This plate forms the left cheek of a camera lift's arm and carries the shaft's torque into it. Datum: the rear pivot, on the arm body's flank, with the arm level.

- **Arm body:** M3 threads 245, 151 and 58 ahead, all 5 up, and one 25 ahead, 19 up.
- **Shaft hub:** four M3 on a 22 circle about the datum, at 0, 90, 180 and 270 degrees, and one M5 on the axis.
- **Front pivot:** 260 ahead, a pressed bush 12 across. Its screw's head is 12.6 across and starts 4.1 outside the flank.
- **Room:** side links swing past 6 outside the flank. The lift's housing leaves a recess of 29 radius about the datum. Ahead of it the housing's lug slopes up from 27 ahead, 29 below, to 37 ahead, 14 below, and runs level to 57 ahead. The head carrier's back stands 13 ahead of the front pivot.

The lift's clutch slips at 26 N m, which is 100 N at the front pivot. It works in sewage. Yearly need: 200.

The links pass 6 from the flank, so the plate is 5 thick, and the screws into arm body, hub and shaft are countersunk flush. It is milled from 6061-T6 plate and anodised.

Round the rear pivot it has a radius of 27, which covers the hub's screws and clears the housing by 2. Forward of the hump it is 24 deep. The hardest-worked section lies there, 203 from the load: 100 N x 203 mm on 5 x 24 gives 42 MPa, or about 55 after the rounded edge and the screw hole. The alloy yields at 276, and that assumes this plate works alone.

The front eye is reamed to 12 for the bush. A seat 13 across and 1 deep makes room for the pivot screw's head, which starts 0.9 below the outer face. The outer edge is rounded to 3.

The part in FreeCAD (millimetres):

```python
"""Left arm plate. The origin is on the rear pivot's axis in the arm's middle plane, 35 inside the datum; -x is ahead, -y outward, z up."""

import math
import FreeCAD as App
import Part
from FreeCAD import Vector

CLEARANCE = {2: 2.4, 2.5: 2.9, 3: 3.4, 4: 4.5, 5: 5.5}
SUNK_HEAD = 2.24
ARM_LENGTH = 260
LIFT_HALF = 40
ARM_HALF = 35
CHEEK_R = 27
HUB_CIRCLE = 22
ARM_R = 12
HUMP = [(-57, 12), (-42, CHEEK_R), (-13, CHEEK_R)]
ARM_BELLY = [(-24, -CHEEK_R), (-35, -ARM_R)]
ARM_BLEND = 3
SIDE_SCREWS = [(-245, 5), (-151, 5), (-58, 5), (-25, 19)]
PIVOT_SEAT = 13
BUSH_D = 12
INWARD = Vector(0, -1, 0)


def abeam(x, z):
    """The point on the right plate's outer face."""
    return Vector(x, LIFT_HALF, z)


def round_about(circle, angles):
    return [(circle / 2 * math.cos(math.radians(a)), circle / 2 * math.sin(math.radians(a))) for a in angles]


def drill(shape, places, d, depth):
    for place in places:
        shape = shape.cut(Part.makeCylinder(d / 2, depth, place, INWARD))
    return shape


def sink(shape, places, small, large):
    for place in places:
        shape = shape.cut(Part.makeCone(large / 2, small / 2, (large - small) / 2, place, INWARD))
    return shape


def countersink(shape, places, size, depth):
    shape = drill(shape, places, CLEARANCE[size], depth)
    return sink(shape, places, CLEARANCE[size], SUNK_HEAD * size)


HUB_SCREWS = round_about(HUB_CIRCLE, range(0, 360, 90))


def make_right_arm_plate():
    thick = LIFT_HALF - ARM_HALF
    top = [abeam(x, z) for x, z in [(0, CHEEK_R), HUMP[1], HUMP[0], (-ARM_LENGTH, ARM_R)]]
    belly = [abeam(x, z) for x, z in [(-ARM_LENGTH, -ARM_R), *ARM_BELLY[::-1], (0, -CHEEK_R)]]
    front = Part.Arc(top[-1], abeam(-ARM_LENGTH - ARM_R, 0), belly[0]).toShape()
    rear = Part.Arc(belly[-1], abeam(CHEEK_R, 0), top[0]).toShape()
    profile = Part.Wire(Part.makePolygon(top).Edges + [front] + Part.makePolygon(belly).Edges + [rear])
    plate = Part.Face(profile).extrude(INWARD * thick)

    corners = [Vector(x, LIFT_HALF - thick / 2, z) for x, z in HUMP[:2] + ARM_BELLY]
    plate = plate.makeFillet(8.5, [e for e in plate.Edges if any(e.CenterOfMass.distanceToPoint(c) < 0.01 for c in corners)])
    plate = plate.makeFillet(ARM_BLEND, [e for e in plate.Edges if e.CenterOfMass.y > LIFT_HALF - 0.01])

    plate = countersink(plate, [abeam(x, z) for x, z in SIDE_SCREWS + HUB_SCREWS], 3, thick)
    plate = countersink(plate, [abeam(0, 0)], 5, thick)
    plate = drill(plate, [abeam(-ARM_LENGTH, 0)], BUSH_D, thick)
    return drill(plate, [abeam(-ARM_LENGTH, 0)], PIVOT_SEAT, 1)


result = make_right_arm_plate().mirror(Vector(0, 0, 0), Vector(0, 1, 0))
Part.show(result)
```
